- Holds a three-stage gear train in oil; 400 a year.
- Datum: x away from the motor, y along the output, z up from the side mounting face.
- Output at x 0, z 160: 100 mm bearing cups, backs at y ±76; rings and 100 mm seals outside.
- Countershaft at x 0, z 77: 52 mm cups, backs at y ±70; retaining rings and 52 mm sealing caps outside.
- Bevel pinion set at y 16, z 77: 52 mm, from x -57.5 to a ring at x -115.5; its 47 mm head passes through first.
- Machine: faces at y ±92.5, 110 mm pilots 3.5 high, eight M10 on 130; four M16 at y ±62.5 on x 100 (z 60, 200) and on z 0 (x -98, 42).
- Joint at x -156: eight M8 at y ±76, z 26, 112, 168, 224; 8 mm dowels at y ±79, z 70. A 135 mm wheel must enter.
- Oil: with its expansion tank the unit works motor upright. M16x1.5 ports at x -143, z 140 for the tank (y -86) and the level plug (y 86), and in the roof at x -115; M12x1.5 plugs in the roof at x 69, in the floor at x -28, y -50, and in the -y side at x -48, z 72.5.
- 18.4 kN tooth force; 90 °C.

The bearing cups sit up to 152 mm apart and are set by shims against steel shafts. At 90 °C aluminium would outgrow the shaft by about 0.12 mm and loosen them, so the housing is cast iron.

Sand casting round one core suits 400 a year and gives the closed box with its inner bosses. Walls are 9 mm at the sides and 10 to 11 mm at roof, floor and end.

The 135 mm wheel can't pass a 100 mm bearing bore, so the whole motor side is open. Each output bore runs at 100 mm from the pilot's end inward, for seal, ring and bearing alike, so both sides can be bored in one stroke. The countershaft's bores do the same at 52 mm.

A 70 mm barrel on webs holds the bevel pinion set. Its 48 mm throat lets the 47 mm head through and leaves a shoulder for the bearing. The M16 threads are 24 mm deep, so bosses stand behind them inside the room.

The part in CadQuery (millimetres):

```python
"""Gear housing."""

import cadquery as cq
from math import cos, hypot, pi, radians, sin, tan

EDGE = 0.5  # lead-in chamfer
BREAK = 0.4  # chamfer round the castings' machined faces, where a hand meets them
STOCK, JOINT_STOCK = 3, 2  # machining stock on castings
DRAFT = 1
BLEND = 2.5
SHIM = 0.5  # a pack, chosen at assembly and drawn as one ring
OUTPUT_Z = 160
COUNTER_Z = 77
MOTOR_Z = 145
MOTOR_X = -172  # face that the motor is bolted to
BEVEL_Y = 16
OUTPUT = cq.Location(cq.Plane((0, 0, OUTPUT_Z), (1, 0, 0), (0, 1, 0)))
COUNTER = cq.Location(cq.Plane((0, 0, COUNTER_Z), (1, 0, 0), (0, 1, 0)))
BEVEL = cq.Location(cq.Plane((0, BEVEL_Y, COUNTER_Z), (0, -1, 0), (-1, 0, 0)))  # at the apex of both pitch cones
MOTOR = cq.Location(cq.Plane((MOTOR_X, 0, MOTOR_Z), (0, -1, 0), (-1, 0, 0)))  # z runs to the motor's rear, x to its connectors
OVER = cq.Location((0, 0, 0), (180, 0, 0))
SIDES = (OVER, cq.Location())
OUTPUT_BEARING_WIDTH = 23  # 32013 X
SMALL_BEARING_WIDTH, SMALL_BEARING_CUP = 22, 18  # 33205
RING_100 = (100, 103.5, 3, 3.15)  # seat, groove, thick, slot
RING_52 = (52, 55, 2, 2.15)
SUPPORT_RING = 2.5  # DIN 988
SMALL_PLUG, LARGE_PLUG = (12, 21), (16, 29)  # thread and recess, DIN 908
PLUG_LENGTH = 11
PLUG_SUNK = 5
SIDE_Y, PAD_Y, PILOT_Y = 80, 92.5, 96
TOP_Z, BELLY_Z, END_X, STRIP_X, BACK_X = 260, 4, 96, 100, -149
CORNER, BACK_CORNER = 11, 14
STRIP_WIDTH, END_STRIPS, FOOT_STRIPS = 50, (60, 200), (-98, 42)
STRIP_HOLE_Y, STRIP_THREAD, STRIP_DEPTH = 62.5, 16, 24
PAD_HALF, PAD_CLIP, LOBE_R, PAD_DRAFT = 74.5, 15, 36.5, 5
PILOT_D, PILOT_EDGE, PAD_CIRCLE, PAD_HOLES, PAD_THREAD, PAD_DEPTH = 110, 0.8, 130, 8, 10, 15
JOINT_X, FRAME_X, FRAME_Y, FRAME_LOW, FRAME_HIGH, FRAME_CLIP = -156, -128.5, 87, 14, 234, 10
ROOM_Y, WALL, OUTPUT_BOSS_Y, COUNTER_BOSS_Y, MOUTH_LOW, MOUTH_HIGH = 71, 11, 58.5, 52, 19, 234
OUTPUT_CONE_Y, COUNTER_CONE_Y = 53, 48
OUTPUT_CUP_SPACER = 4  # the room for the cage that a 32013 X needs
OUTPUT_CUP_Y = OUTPUT_CONE_Y + OUTPUT_BEARING_WIDTH
OUTPUT_RING_Y = OUTPUT_CUP_Y + OUTPUT_CUP_SPACER + SHIM
COUNTER_RING_Y = COUNTER_CONE_Y + SMALL_BEARING_WIDTH + SHIM + SUPPORT_RING  # its groove lies deeper than the pad's threads reach
BARREL_D, BARREL_FROM, BARREL_TO, BARREL_THROAT, SPACER_LENGTH = 70, 54, 122, 48, 13  # holds the bevel pinion shaft against a shoulder
SPACER_Z = BARREL_FROM + SMALL_BEARING_WIDTH
PINION_CUP_SPACER = 8
BARREL_SHOULDER, PINION_CUP_Z = SPACER_Z - SMALL_BEARING_CUP - SHIM, SPACER_Z + SPACER_LENGTH + SMALL_BEARING_CUP
BARREL_RING = PINION_CUP_Z + PINION_CUP_SPACER + SHIM
FLANGE_SCREWS = [(s * 76, z - MOTOR_Z) for s in (-1, 1) for z in (26, 112, 168, 224)]  # about the motor axis
DOWELS = [(-79, -75), (79, -75)]
DOWEL_D = 8
DOWEL_LENGTH = 20
FLANGE_THREAD, FLANGE_DEPTH = 8, 15
PORT_X, PORT_Z, PORT_Y, PORT_SPOT = -143, 140, 86, 24
PLUG_RIM, PORT_RIM = PLUG_SUNK - EDGE, FRAME_Y - PORT_Y - BREAK  # height over a spot face at which the chamfer of its rim begins
PAD_SPOTS = [(PAD_CIRCLE / 2 * cos(a), PAD_CIRCLE / 2 * sin(a)) for a in (2 * pi * (k + 0.5) / PAD_HOLES for k in range(PAD_HOLES))]
PAD_SEATS = [OUTPUT * side * cq.Location((x, y, PAD_Y)) for side in SIDES for x, y in PAD_SPOTS]
END_SEATS = [cq.Location((STRIP_X, s * STRIP_HOLE_Y, z), (0, 90, 0)) for z in END_STRIPS for s in (-1, 1)]
FOOT_SEATS = [cq.Location((x, s * STRIP_HOLE_Y, 0), (180, 0, 0)) for x in FOOT_STRIPS for s in (-1, 1)]
SIDE_PLUG = cq.Location((-48, PLUG_SUNK - SIDE_Y, 72.5), (90, 0, 0))
ROOF_PLUG = cq.Location((69, 0, TOP_Z - PLUG_SUNK))
FILL_PLUG = cq.Location((-115, 0, TOP_Z - PLUG_SUNK))
DRAIN_PLUG = cq.Location((-28, -50, BELLY_Z + PLUG_SUNK + 1), (180, 0, 0))
TANK_PORT = cq.Location((PORT_X, -PORT_Y, PORT_Z), (90, 0, 0))
LEVEL_PORT = cq.Location((PORT_X, PORT_Y, PORT_Z), (-90, 0, 0))  # with the motor upright, the cold oil stands at its lower lip
LUG_HALF, LUG_RUN_OUT = (27, 35), 25  # a shallow flat stays between each pair of strips, where the casting's holding lug is milled off
LUG_FLAT = LUG_HALF[1] * tan(radians(DRAFT))
LUG_FLATS = [
    cq.Location((END_X - LUG_FLAT, 0, sum(END_STRIPS) / 2), (0, 90, 0)),
    cq.Location((sum(FOOT_STRIPS) / 2, 0, BELLY_Z + LUG_FLAT), (180, 0, 0)),
]
PLATE_SEAT, PLATE_SEAT_WIDTH = cq.Location((-74, 0, TOP_Z - 0.8)), 40
RIVET_Y = 32
RIVET_D = 2.5
RIVET_LENGTH = 5
FLANGE_THICK = JOINT_X - MOTOR_X
COARSE = {3: 0.5, 4: 0.7, 5: 0.8, 6: 1, 8: 1.25, 10: 1.5, 16: 2}


def solid_line(line):
    return [(0, line[0][1]), *line, (0, line[-1][1])]


def turned(points):
    """A closed (r, z) outline, revolved about z."""
    return cq.Workplane("XZ").polyline(points).close().revolve(360, (0, 0), (0, 1)).val()


def cut_at(body, tool, places):
    """The body without the tool at each of the places."""
    return body.newObject([body.val().cut(*[tool.moved(place) for place in places]).clean()])


def drafted(outline, length, draft):
    """A wire extruded along -y, with draft and sharp corners."""
    end = outline.offset2D(-length * tan(radians(draft)), "intersection")[0]
    return cq.Workplane(obj=cq.Solid.makeLoft([outline, end.moved(cq.Location((0, -length, 0)))]))


def drill_depth(thread, depth):
    """How deep the full diameter of a blind thread's core hole goes."""
    return depth + 2 * COARSE[thread]


def drill_point(d):
    return d / 2 * tan(radians(20))


def tapped_hole(thread, depth):
    """A blind thread below z = 0, with its core hole and the drill's point."""
    core, floor = (thread - COARSE[thread]) / 2, drill_depth(thread, depth)
    return turned([(0, 0), (thread / 2 + 0.2, 0), (thread / 2, -0.2), (thread / 2, -depth), (core, -depth), (core, -floor), (0, -floor - drill_point(2 * core))])


def blind_hole(d, depth, edge=0.3):
    return turned([(0, 0), (d / 2 + edge, 0), (d / 2, -edge), (d / 2, -depth), (0, -depth - drill_point(d))])


def oil_port(thread, recess, rim=PLUG_RIM):
    """A spot face at z = 0 with a chamfered rim, and a fine thread through the wall under it."""
    r = recess / 2
    return turned(solid_line([(thread / 2, -18), (thread / 2, 0), (r, 0), (r, rim), (r + 1, rim + 1), (r + 1, 20)]))


def bearing_bore(ring, floor, at, mouth):
    """The (r, z) line of a bearing's bore, with its ring groove and lead-in."""
    seat, groove, thick, slot = ring
    r, top = seat / 2, at + thick
    return [(r, floor), (r, top - slot), (groove / 2, top - slot), (groove / 2, top), (r, top), (r, mouth - EDGE), (r + EDGE, mouth)]


def housing_frame():
    """Half of the frame round the joint between housing and connecting flange."""
    inner = FRAME_Y - FRAME_CLIP
    rise = FRAME_CLIP + inner * tan(radians(DRAFT))
    outline = [
        (0, FRAME_LOW - rise + 2),
        (-inner, FRAME_LOW - FRAME_CLIP + 2),
        (-FRAME_Y, FRAME_LOW),
        (-FRAME_Y, FRAME_HIGH),
        (-inner, FRAME_HIGH + FRAME_CLIP),
        (0, FRAME_HIGH + rise),
    ]
    plan = [
        (JOINT_X - JOINT_STOCK - (FRAME_Y + 3) * tan(radians(DRAFT)), 0),
        (JOINT_X - JOINT_STOCK, -FRAME_Y - 1),
        (FRAME_X, -FRAME_Y - 1),
        (FRAME_X + 2, 2 - SIDE_Y),
        (FRAME_X + 2, 0),
    ]
    return (
        cq.Workplane("YZ", origin=(JOINT_X - 2 * STOCK, 0, 0))
        .polyline(outline)
        .close()
        .extrude(FRAME_X - JOINT_X + 4 * STOCK)
        .intersect(cq.Workplane("XY").polyline(plan).close().extrude(TOP_Z))
        .edges()
        .filter(lambda e: e.Center().x > FRAME_X - 1 and e.Center().y < -SIDE_Y)
        .fillet(2)
    )


def housing_casting():
    """The outside as cast, parted at y = 0, with stock on the faces that are machined."""
    proud, half = STOCK + SIDE_Y * tan(radians(DRAFT)), STRIP_WIDTH / 2
    side = [(BACK_X, BELLY_Z + BACK_CORNER), (BACK_X + BACK_CORNER, BELLY_Z)]
    for x in FOOT_STRIPS:
        side += [(x - half - 2, BELLY_Z), (x - half, -proud), (x + half, -proud), (x + half + 2, BELLY_Z)]
    side += [(END_X - CORNER, BELLY_Z), (END_X, BELLY_Z + CORNER)]
    for z in END_STRIPS:
        side += [(END_X, z - half - 2), (STRIP_X + proud, z - half - 1), (STRIP_X + proud, z + half + 1), (END_X, z + half + 2)]
    side += [(END_X, TOP_Z - CORNER), (END_X - CORNER, TOP_Z), (BACK_X + BACK_CORNER, TOP_Z), (BACK_X, TOP_Z - BACK_CORNER)]
    casting = (
        drafted(cq.Wire.makePolygon([cq.Vector(x, 0, z) for x, z in side], close=True), SIDE_Y, DRAFT)
        .edges()
        .filter(lambda e: e.Center().y < -1)
        .fillet(BLEND)
    )
    # pad round both shafts
    flat, low, high = PAD_HALF - PAD_CLIP, OUTPUT_Z - PAD_HALF, OUTPUT_Z + PAD_HALF
    pad = (
        cq.Workplane("XZ", origin=(0, -SIDE_Y, 0))
        .moveTo(-LOBE_R, COUNTER_Z)
        .threePointArc((0, COUNTER_Z - LOBE_R), (LOBE_R, COUNTER_Z))
        .lineTo(LOBE_R, low)
        .lineTo(flat, low)
        .lineTo(PAD_HALF, low + PAD_CLIP)
        .lineTo(PAD_HALF, high - PAD_CLIP)
        .lineTo(flat, high)
        .lineTo(-flat, high)
        .lineTo(-PAD_HALF, high - PAD_CLIP)
        .lineTo(-PAD_HALF, low + PAD_CLIP)
        .lineTo(-flat, low)
        .lineTo(-LOBE_R, low)
        .close()
    )
    casting = casting.union(drafted(pad.val(), PAD_Y + STOCK - SIDE_Y, PAD_DRAFT))
    wall = casting.faces("|Y").faces(">Y[1]").val()
    casting = casting.newObject(wall.innerWires()[0].Edges()).fillet(BLEND)
    pilot = cq.Workplane("XZ", origin=(0, -PAD_Y, OUTPUT_Z)).circle(PILOT_D / 2 + STOCK + 1).extrude(PILOT_Y + STOCK - PAD_Y)
    return casting.union(pilot).union(housing_frame()).mirror("XZ", union=True)


def housing_room():
    """The oil room that the core leaves, with the bosses, webs and barrel that stand into it"""
    low, high, end, mouth = BELLY_Z + WALL, TOP_Z - WALL, END_X - WALL, JOINT_X - 4 * STOCK
    side = [
        (mouth, MOUTH_LOW),
        (FRAME_X - 8, MOUTH_LOW),
        (FRAME_X + 6, low),
        (end, low),
        (end, high),
        (FRAME_X, high),
        (FRAME_X - 12, MOUTH_HIGH),
        (mouth, MOUTH_HIGH),
    ]
    room = (
        cq.Workplane("XZ", origin=(0, ROOM_Y, 0))
        .polyline(side)
        .close()
        .extrude(2 * ROOM_Y)
        .edges("|Y")
        .filter(lambda e: e.Center().x > mouth + 1)
        .fillet(10)
        .edges()
        .filter(lambda e: abs(e.Center().y) > ROOM_Y - 1 and e.Center().x > mouth + 1)
        .fillet(4)
    )
    room = cut_at(room, turned(solid_line([(62, OUTPUT_BOSS_Y), (78, ROOM_Y + 1)])), [OUTPUT * s for s in SIDES])
    room = cut_at(room, turned(solid_line([(35, COUNTER_BOSS_Y), (48, ROOM_Y + 1)])), [COUNTER * s for s in SIDES])
    room = cut_at(room, turned(solid_line([(13.5, -STRIP_DEPTH - 13), (16, 0)])), END_SEATS + FOOT_SEATS)
    room = cut_at(room, turned(solid_line([(13, -PLUG_LENGTH - 1), (19, 0)])), [SIDE_PLUG, ROOF_PLUG, DRAIN_PLUG])
    room = cut_at(room, turned(solid_line([(16, -PLUG_LENGTH - 1), (22, 0)])), [FILL_PLUG])
    room = cut_at(room, turned(solid_line([(11, MOTOR_X - FRAME_X), (11, 0)])), [MOTOR * cq.Location((x, y, 0)) for x, y in FLANGE_SCREWS + DOWELS[1:]])

    length, origin = BARREL_TO - BARREL_FROM, (-BARREL_TO, BEVEL_Y, COUNTER_Z)
    barrel = (
        cq.Workplane("YZ", origin=origin)
        .circle(BARREL_D / 2)
        .extrude(length)
        .union(cq.Workplane("YZ", origin=origin).center(0, -COUNTER_Z / 2).rect(WALL, COUNTER_Z).extrude(length))
        .union(cq.Workplane("YZ", origin=origin).rect(3 * SIDE_Y, WALL).extrude(length))
        .edges("|X")
        .filter(lambda e: abs(hypot(e.Center().y - BEVEL_Y, e.Center().z - COUNTER_Z) - BARREL_D / 2) < 0.1)
        .fillet(6)
    )
    core = cq.Workplane("YZ", origin=origin).circle(BARREL_THROAT / 2 - STOCK - 1).extrude(length)
    # a notch in the web keeps the side plug free
    notch = cq.Workplane("XY", origin=(-BARREL_FROM, -43, COUNTER_Z)).box(32, 36, 2 * WALL).edges("|Z").fillet(8)
    return room.cut(barrel).union(core).union(notch)


rim = PILOT_D / 2 - PILOT_EDGE
housing = housing_casting().cut(housing_room())
# joint face, mounting strips and pilot ends
housing = housing.intersect(
    cq.Workplane("XY", origin=(JOINT_X, 0, 0)).box(STRIP_X - JOINT_X, 2 * PILOT_Y, TOP_Z + 1, centered=(False, True, False))
)
# output faces, pilots with their lead-in, bearing bores and ring grooves
facing = cq.Workplane("XY", origin=(0, 0, PAD_Y)).circle(OUTPUT_Z).circle(PILOT_D / 2).extrude(2 * STOCK).val()
housing = cut_at(housing, facing, [OUTPUT * side for side in SIDES])
housing = cut_at(housing, turned([(rim - 1, PILOT_Y + 1), (rim + 2, PILOT_Y + 1), (rim + 2, PILOT_Y - 2)]), [OUTPUT * side for side in SIDES])
for frame, ring, at, mouth in ((OUTPUT, RING_100, OUTPUT_RING_Y, PILOT_Y), (COUNTER, RING_52, COUNTER_RING_Y, PAD_Y)):
    bore = turned(solid_line(bearing_bore(ring, COUNTER_BOSS_Y - 1, at, mouth)))
    housing = cut_at(housing, bore, [frame * side for side in SIDES])
# broken edges round strips, joint face and pads
machined = housing.faces("<X or >X or <Z").vals()
machined += housing.faces("|Y").filter(lambda f: abs(abs(f.Center().y) - PAD_Y) < 0.01).vals()
housing = housing.newObject([e for face in machined for e in face.outerWire().Edges()]).chamfer(BREAK)
# seat of the bevel pinion's bearings
throat = [(BARREL_THROAT / 2, BARREL_FROM - 2), (BARREL_THROAT / 2, BARREL_SHOULDER)]
housing = cut_at(housing, turned(solid_line(throat + bearing_bore(RING_52, BARREL_SHOULDER, BARREL_RING, BARREL_TO))), [BEVEL])
# threads, dowel holes and oil ports
housing = cut_at(housing, tapped_hole(PAD_THREAD, PAD_DEPTH), PAD_SEATS)
housing = cut_at(housing, tapped_hole(STRIP_THREAD, STRIP_DEPTH), END_SEATS + FOOT_SEATS)
housing = cut_at(housing, tapped_hole(FLANGE_THREAD, FLANGE_DEPTH), [MOTOR * cq.Location((x, y, -FLANGE_THICK)) for x, y in FLANGE_SCREWS])
housing = cut_at(housing, blind_hole(DOWEL_D, DOWEL_LENGTH / 2 + 3), [MOTOR * cq.Location((x, y, -FLANGE_THICK)) for x, y in DOWELS])
housing = cut_at(housing, oil_port(*SMALL_PLUG), [SIDE_PLUG, ROOF_PLUG, DRAIN_PLUG])
housing = cut_at(housing, oil_port(*LARGE_PLUG), [FILL_PLUG])
housing = cut_at(housing, oil_port(LARGE_PLUG[0], PORT_SPOT, PORT_RIM), [TANK_PORT, LEVEL_PORT])
# flats between the strips, and for the nameplate
lug_cut = (
    cq.Workplane("XZ", origin=(0, SIDE_Y, LUG_RUN_OUT))
    .slot2D(2 * LUG_HALF[0] + 2 + 2 * LUG_RUN_OUT, 2 * LUG_RUN_OUT)
    .extrude(2 * SIDE_Y)
    .val()
)
housing = cut_at(housing, lug_cut, LUG_FLATS)
plate_cut = (
    cq.Workplane("XZ", origin=(0, SIDE_Y, 0))
    .polyline([(s * (PLATE_SEAT_WIDTH / 2 + rise), rise) for s, rise in ((-1, 0), (1, 0), (1, 2), (-1, 2))])
    .close()
    .extrude(2 * SIDE_Y)
    .val()
)
housing = cut_at(housing, plate_cut, [PLATE_SEAT])
housing = cut_at(housing, blind_hole(RIVET_D, RIVET_LENGTH + 0.5), [PLATE_SEAT * cq.Location((0, y, 0)) for y in (-RIVET_Y, RIVET_Y)])

result = housing
```
